Belt rollers on a takeout robot sit between two plates with a 44 mm gap. A roller's two 6001 bearings (bore 12, width 8 mm) have their outer faces 30 mm apart, and an M8 screw through the plates clamps the inner rings with about 15 kN against a sleeve between them, 16 mm across and 14 mm long. We need the piece that fills the space between a bearing and its plate. It may touch only the inner ring, which is 17.1 mm across. The roller is slid in sideways as a finished unit before the screw goes through, so the piece must not fall out on the way. Yearly quantity is 2,400.

The gap on each side is (44 - 30) / 2 = 7 mm, and that is the length of the collar. It is 16 mm across, so it bears on the inner ring and clears the seal.

To make it stay put, I add a spigot of 12.008 mm that is pressed into the bearing. It is 7.5 mm long and ends 0.5 mm inside the ring, so the clamping force goes through the ring and not through the spigot. A 0.4 mm chamfer starts it straight.

It is turned from 11SMnPb30 bar. Spigot, shoulder and the 8.2 mm bore are cut in one chucking, which keeps the collar square to the bearing; the far end is faced afterwards. On the ring, 15 kN spreads over an annulus from 12 to 16 mm, which is 170 MPa.

The part in FreeCAD (millimetres):

```python
"""Idler spacer."""

import math

import FreeCAD as App
import Part
from FreeCAD import Vector

CHEEK_GAP = 44
IDLER_W = 30
B6001 = {"bore": 12, "width": 8, "inner": 17.1}
IDLER_SCREW = 8
SPIGOT_PRESS = 0.008
SPIGOT_SHORT = 0.5
LEAD_IN = 0.4


def spin(points):
    """A turned shape about z from (radius, z) points."""
    rim = [Vector(x, 0, z) for x, z in points]
    face = Part.Face(Part.makePolygon(rim + rim[:1]))
    return face.revolve(Vector(0, 0, 0), Vector(0, 0, 1), 360)


def collar(bearing):
    """The radius of what bears on an inner ring only."""
    return math.floor(bearing["inner"] - 0.5) / 2


bearing = B6001
screw = IDLER_SCREW
length = (CHEEK_GAP - IDLER_W) / 2

r = collar(bearing)
seat = (bearing["bore"] + SPIGOT_PRESS) / 2
bore = screw / 2 + 0.1
tip = SPIGOT_SHORT - bearing["width"]
lead = 0.5

result = spin([
    (bore, tip),
    (seat - LEAD_IN, tip),
    (seat, tip + LEAD_IN),
    (seat, 0),
    (r, 0),
    (r, length - lead),
    (r - lead, length),
    (bore, length),
])
Part.show(result)
```
